- Job: ties the two front posts of a mower frame together below the deck, where the top cross tube is interrupted.
- Datum: machine's middle plane (y, positive to the right), floor (z) and the track idlers' axis (x, positive to the rear).
- Posts: inner faces at y = -245 and +245.
- Top cross tube, 25 square: front face at x = 10, underside at z = 530; open from y = -134 to -85.
- A rope sheave of 50 diameter, centred at x = 9 and z = 508, turns in that opening between y = -134 and -114. Where it crosses the brace's plane it reaches down to z = 494.
- A steel blade, 8 thick, swings through the opening near y = -101, above z = 520.
- The sheave's lug lies between y = -146 and -134, ends at x = 30 and is joined to the brace.
- Load: 2.4 kN from the sheave when the head is wound up, 43 degrees below the horizontal, to the rear.
- Outdoors, wet. 200 a year.

The brace must carry the frame's front across a gap that has to stay open for sheave and blade. A flat plate does this in one piece: 5 mm S355, laser-cut and welded to posts, tubes and lug.

Its top edge follows the tubes at z = 530. A notch from y = -146 to -85 goes down to z = 484, 10 mm below the sheave where it crosses the plate, with 6 mm corner radii. Under the notch the lower edge drops to z = 440, so at least 37 mm of plate remains there.

The cross tube takes the rearward pull. The vertical part is 1.64 kN in the sheave's middle, 121 mm from the left post. Over the 490 mm span it puts 1.64 × 121 / 490 = 0.405 kN on the right post. The lug meets the plate at the notch's left edge, 391 mm from the right post, and there the plate bears 0.405 × 391 = 158 Nm. If the plate carried that alone, 158,000 / (5 × 37² / 6) = 138 MPa, 39% of the yield strength.

Two windows lighten the plate, and leave a 12 mm rim along the top weld.

The part in build123d (millimetres):

```python
"""Front brace."""

import math
from build123d import *

DECK = 555
RAIL = 25
NOSE_X, ROPE_GAP = 10, (-134, -85)  # the cross tube's front face (x), and the gap in that tube (y)
POST = 30
FRONT_POST_Y = 260
EAR_T = 12


def outline(points, radius=0):
    """A polygon with rounded corners; a third number in a point is that corner's own radius."""
    corners = [(Vector(p[0], p[1]), p[2] if len(p) > 2 else radius) for p in points]
    if sum(a[0].cross(b[0]).Z for a, b in zip(corners, corners[1:] + corners[:1])) < 0:
        corners.reverse()
    turns = []
    for (before, _), (here, r), (after, _) in zip(corners[-1:] + corners, corners, corners[1:] + corners[:1]):
        back, on = (before - here).normalized(), (after - here).normalized()
        half = math.radians(back.get_angle(on)) / 2
        reach = r / math.tan(half)
        turns.append((here + back * reach, here + (back + on).normalized() * (r / math.sin(half) - r) if r else None, here + on * reach))
    edges = []
    for (start, middle, end), following in zip(turns, turns[1:] + turns[:1]):
        if middle is not None:
            edges.append(Edge.make_three_point_arc(start, middle, end))
        if (following[0] - end).length > 1e-5:
            edges.append(Edge.make_line(end, following[0]))
    return Face(Wire(edges))


inner, low, top = FRONT_POST_Y - POST / 2, 440, DECK - RAIL
with BuildPart() as brace:
    with BuildSketch(Plane.YZ.offset(NOSE_X + RAIL - 5)):
        add(outline([(-inner, top), (-inner, 478), (-125, low), (-60, low), (inner, 505), (inner, top), (ROPE_GAP[1], top),
                     (ROPE_GAP[1], 484, 6), (ROPE_GAP[0] - EAR_T, 484, 6), (ROPE_GAP[0] - EAR_T, top)]))
        add(outline([(-65, 518), (-65, 468), (165, 518)], 4), mode=Mode.SUBTRACT)
        add(outline([(-225, 518), (-225, 498), (-160, 478), (-160, 518)], 4), mode=Mode.SUBTRACT)
    extrude(amount=5)

result = brace.part
```
